- Position datum: tray centre line (x), back of the plastic front (y, rearward), mid-height of the front (z); mm.
- Steel rail: outer face at x = 51.85, starting at y = 11.4. Two 2.2 screws pass through it at y = 14.4, z = ±6.2, into plastic.
- Plastic hinge knuckle, ahead of the rail: side face at x = 52.2.
- Bay wall: x = 54.4, with 0.2 of side play. The tray's flanges stop it at x = 54.2. The wall is flat only within z = ±9; lands stand above and below.
- What it does: earths the right side of a drive tray to that wall before the drive's connector engages, and closes the gap to radio interference.
- The tray slides in rearward, 500 times. Drag must stay low: a few newtons.
- 300,000 a year.

The gap to bridge, from rail to wall, is about 2.5 mm and changes with the tray's play, so this is a spring. I stamp it from 0.1 mm stainless spring steel 301 in a progressive die.

The foot lies flat on the rail with two 2.4 holes, so the screws already there clamp it and make the earth joint. From the foot the strip runs forward over a rounded crest, and its tip rests on the knuckle's side, where it can slide as the crest is pressed.

The crest stands at x = 54.8. The wall presses it in 0.4 when the tray is centred, and 0.6 at most, because the flange then bears.

It is 17.6 high, to fit between the lands. Four slits, 4 long, divide the crest into five spans that can follow an uneven wall. The crest has a 3 mm inside radius, so that it slides without catching.

The model, in FreeCAD:

```python
"""Side contact."""

import math

import FreeCAD as App
import Part
from FreeCAD import Vector

DRIVE_W = 101.6
DRIVE_PLAY = 0.5
HALF_W = 52.2
SHEET = 0.8
FOIL = 0.1
RAIL_IN = (DRIVE_W + DRIVE_PLAY) / 2
RAIL_OUT = RAIL_IN + SHEET
FOIL_BEND, CREST_BEND, CONTACT_HALF, CONTACT_X, CREST_Y = 1.2, 3, 8.8, 55.3, 7.2
FINGERS = 5
FINGER_SLIT = (4, 0.4)
SIDE_ROOT = 11.9
SIDE_TIP = 1.4
SCREW_HOLE = 2.4
ANCHOR_Y = 14.4
ANCHOR_Z = 6.2
ANCHOR_END = 16.6


def outline(points):
    """A closed wire from corners (x, y) or (x, y, radius), the last one sharp."""
    corners = [Vector(p[0], p[1], 0) for p in points]
    edges, last = [], corners[-1]
    for i, p in enumerate(points):
        corner = corners[i]
        if len(p) == 2:
            edges.append(Part.LineSegment(last, corner).toShape())
            last = corner
            continue
        radius = p[2]
        a = (corner - corners[i - 1]).normalize()
        b = (corners[(i + 1) % len(corners)] - corner).normalize()
        half = a.getAngle(b) / 2
        start = corner - a * (radius * math.tan(half))
        middle = corner + (b - a).normalize() * (radius / math.cos(half) - radius)
        end = corner + b * (radius * math.tan(half))
        edges.append(Part.LineSegment(last, start).toShape())
        edges.append(Part.Arc(start, middle, end).toShape())
        last = end
    return Part.Wire(edges)


def strip(path, thickness):
    """The section of a strip along a centre line: its ends (x, y), and between them its bends (x, y, inside radius)."""
    points, sides = [Vector(p[0], p[1], 0) for p in path], {1: [], -1: []}
    ways = [(b - a).normalize() for a, b in zip(points, points[1:])]
    for p, a, b in zip(path, ways[:1] + ways, ways + ways[-1:]):
        mitre = Vector(-a.y - b.y, a.x + b.x, 0) * (1 / (1 + a.dot(b)))
        for side, corners in sides.items():
            at = Vector(p[0], p[1], 0) + mitre * (side * thickness / 2)
            outside = side * a.cross(b).z < 0
            corners.append((at.x, at.y, *(r + thickness * outside for r in p[2:])))
    return outline(sides[1] + sides[-1][::-1])


def finger_slits():
    """Slits across the crest of a side contact, seen from the side, about its middle."""
    length, width = FINGER_SLIT
    pitch = 2 * CONTACT_HALF / FINGERS
    return [
        Part.makeBox(
            5,
            length,
            width,
            Vector(RAIL_OUT, CREST_Y - length / 2, (i - (FINGERS - 2) / 2) * pitch - width / 2),
        )
        for i in range(FINGERS - 1)
    ]


foot = RAIL_OUT + FOIL / 2  # clamped on the rail by the hinge block's two screws
section = strip(
    [
        (foot, ANCHOR_END + 0.5),
        (foot, SIDE_ROOT, FOIL_BEND),
        (CONTACT_X, CREST_Y, CREST_BEND),
        (HALF_W + FOIL / 2, SIDE_TIP),
    ],
    FOIL,
)
screw_holes = [
    Part.makeCylinder(SCREW_HOLE / 2, 5, Vector(RAIL_OUT, ANCHOR_Y, z), Vector(1, 0, 0))
    for z in (-ANCHOR_Z, ANCHOR_Z)
]
contact = Part.Face(section).extrude(Vector(0, 0, 2 * CONTACT_HALF))
contact.translate(Vector(0, 0, -CONTACT_HALF))
contact = contact.cut(finger_slits() + screw_holes)

result = contact
Part.show(result)
```
